Design the bar that makes two eyes look the same way. It joins three parallel pins: one on the servo's lever in the middle and one on each eye's lever, 34 mm to either side, all in line. The levers are 18 mm long and swing together through ±25°, so the bar moves sideways without turning.

The pins are shoulder screws. Their shoulders are 4 mm in diameter and 4 mm long, under 7 mm heads, and the bar must stay free between lever and head. The servo can push with 56 N at stall. Slack shows as a wandering gaze, so keep an eye's free play under 1°. Two bars a year, for indoor use.

Pins in one plane allow a flat bar, so it is laser-cut from 5052 aluminium. The three eyes are then drilled, because play depends on their size.

- Bores are 4.1 mm on 4 mm shoulders. With 0.1 mm of play at each of two pins, an eye can wander 0.2 / 18 rad = 0.6°.
- Sheet of 3.42 mm leaves 0.58 mm under the heads, so tightening the screws can't clamp the bar.
- Each eye is 10 mm across, which leaves about 3 mm round the bore. Between eyes the bar narrows to 6 mm, blended with 8 mm radii.

Stress decides nothing here: 56 N on the 20 mm² left beside a bore is 2.8 MPa.

The model, in OpenSCAD:

```openscad
// Tie bar.

$fn = 96;

EYE_Y = 34;
LINK_T = 3.42;
LINK_RIM = 3;
LINK_WAIST = 6;
LINK_FILLET = 8;
PIN_D = 4;
PIN_BORE = 4.1;

// A waisted bar with an eye at each pin along X.
module link_bar(pins, pin, bore) {
    first = pins[0];
    last = pins[len(pins) - 1];

    difference() {
        // Fillets where the waist runs into the eyes
        offset(r = -LINK_FILLET) offset(delta = LINK_FILLET)
            union() {
                translate([(first + last) / 2, 0])
                    square([last - first, LINK_WAIST], center = true);
                for (x = pins)
                    translate([x, 0]) circle(r = pin / 2 + LINK_RIM);
            }
        for (x = pins)
            translate([x, 0]) circle(d = bore);
    }
}

module tie_bar() {
    linear_extrude(height = LINK_T)
        link_bar([-EYE_Y, 0, EYE_Y], PIN_D, PIN_BORE);
}

tie_bar();
```
